In a crossed roller bearing each roller lies square to the next, and bare steel neighbours would rub against each other. Please design the piece that goes between them.

There are 42 rollers, Ø6 × 5.8, on an 86 mm pitch circle, and one piece follows each. Neighbouring roller axes pass 6.41 mm apart at their nearest. The row runs in two 90° vee raceways that form a square channel, 6.01 mm across. With every piece bedded, the whole row should keep about 1.5 mm of play, so that the last roller slips in. Everything enters through an Ø9 hole.

The bearing turns slowly, at some 35 rpm, in grease, and the pieces carry only the push between rollers. With 12,000 bearings a year we need 504,000.

Half a million a year, lightly loaded and rubbing on steel, points to injection moulded PA6.

The gap between rollers is only 6.41 - 6 = 0.41 mm, so a flat pad would be a flimsy leaf. This one is 1.8 thick at its corners and wraps round both rollers in two seats of radius 3.05, crossed at 90° like the rollers themselves. At the centre the seats come within 0.37 mm of each other, which shares out the 1.5 mm of play over the row. A 2.5 mm hole takes away that thinnest spot and holds grease; the wall left round it is about 0.6 mm, which fills more easily.

The outline is a 5.3 mm square, so the 6.01 channel guides it and keeps it from turning out of line with its rollers. Corners of radius 1 bring the diagonal to 6.7 mm, well inside the Ø9 hole.

CAD program (build123d, mm):

```python
"""Spacer. A square pad that the raceways guide, with two crossed seats for its rollers and a hole that holds grease."""

from math import atan, pi, sin
from build123d import *

ROLLER_PCD = 86
ROLLERS = 42
ROLLER_D = 6
SPACER_W, SPACER_L = 5.3, 1.8
SPACER_CORNER, SPACER_HOLE = 1, 2.5
SPACER_SEAT_R = ROLLER_D / 2 + 0.05
ROW_PLAY = 1.5                  # in the whole row with every spacer bedded; just enough to slip the last roller in
SPACER_LEAN = atan(sin(pi / ROLLERS))           # a spacer beds square to the converging axes of its two rollers
SPACER_WEB = ROLLER_PCD * sin(SPACER_LEAN) - ROLLER_D - ROW_PLAY / ROLLERS

reach = SPACER_WEB / 2 + SPACER_SEAT_R
with BuildPart() as spacer:
    with BuildSketch():
        RectangleRounded(SPACER_W, SPACER_W, SPACER_CORNER)
    extrude(amount=SPACER_L / 2, both=True)
    with Locations(Location((0, 0, reach), (90, 0, 0)), Location((0, 0, -reach), (0, 90, 0))):
        Cylinder(SPACER_SEAT_R, 2 * SPACER_W, mode=Mode.SUBTRACT)
    Hole(SPACER_HOLE / 2)

result = spacer.part
```
